The user of an energy meter clears a count by pressing a key in its face. The switch behind is at mains potential, so the key must also close the hole without any gap.

Datum: the back of the face wall, z toward the user, on the key's axis, in mm.

- Face wall: 1.8 thick, hole 7.0 across. In its back is a round seat, 11.6 across and 0.8 deep.
- A flat ring, glued behind the wall at z 0, holds the key in; its bore is 9.4.
- Switch stem: 3.5 across, tip at z -0.2, moves 0.25 at 1.6 N.
- Total force at the finger: 5 N at most, and the key returns by itself.
- The front may not pass z 2.6.
- Works from -25 to 55 °C. Yearly need: 200,000.

Closing the hole and moving 0.45 mm are both done by one soft moulding. Silicone of 50 Shore A stays flexible at -25 °C and insulates.

The button is 6.6 mm across, 0.2 mm clear of the hole all round, and 2.5 mm high, so it stands 0.7 mm proud of the wall. Round it runs an unbroken membrane 0.5 mm thick and 1.4 mm wide, which bends when the button is pressed and brings it back.

The rim is a bead 11.4 mm across and 1.1 mm high. In a seat 0.8 mm deep it is squeezed by 0.3 mm, which seals and holds the key without glue. The back is flat, so the stem meets solid rubber and the mould parts there.

The switch needs 1.6 N. The membrane's share depends on the rubber, and the total is to be tested against 5 N.

The model, in build123d:

```python
"""Key cap. Button on an unbroken membrane, whose bead is squeezed between the face wall and the ring glued behind it."""

from build123d import *

ROOT = 0.5
DRAFT = 0.5
FACE_T = 1.8
KEY_D = 6.6
KEY_H = 0.7
MEMBRANE_D = 9.4
MEMBRANE_T = 0.5
BEAD_D = 11.4
BEAD_H = 1.1
CUT = Mode.SUBTRACT


def prism(outline, z0, z1, places, draft, mode):
    """Adds or cuts the outline at each place, from z0 to z1, narrowing toward z1."""
    solid = extrude(outline, abs(z1 - z0), taper=draft, mode=Mode.PRIVATE)
    with Locations(*[Location((x, y, z0), (180 * (z1 < z0), 0, 0)) for x, y in places]):
        add(solid, mode=mode)


def post(d, z0, z1, places=((0, 0),), draft=DRAFT, mode=Mode.ADD):
    with BuildSketch() as outline:
        Circle(d / 2)
    prism(outline.sketch, z0, z1, places, draft, mode)


with BuildPart() as key:
    post(BEAD_D, 0, BEAD_H)
    post(MEMBRANE_D, BEAD_H, MEMBRANE_T, mode=CUT)
    post(KEY_D, 0, FACE_T + KEY_H)
    fillet(key.edges().sort_by(Axis.Z)[-1], ROOT)

result = key.part
```
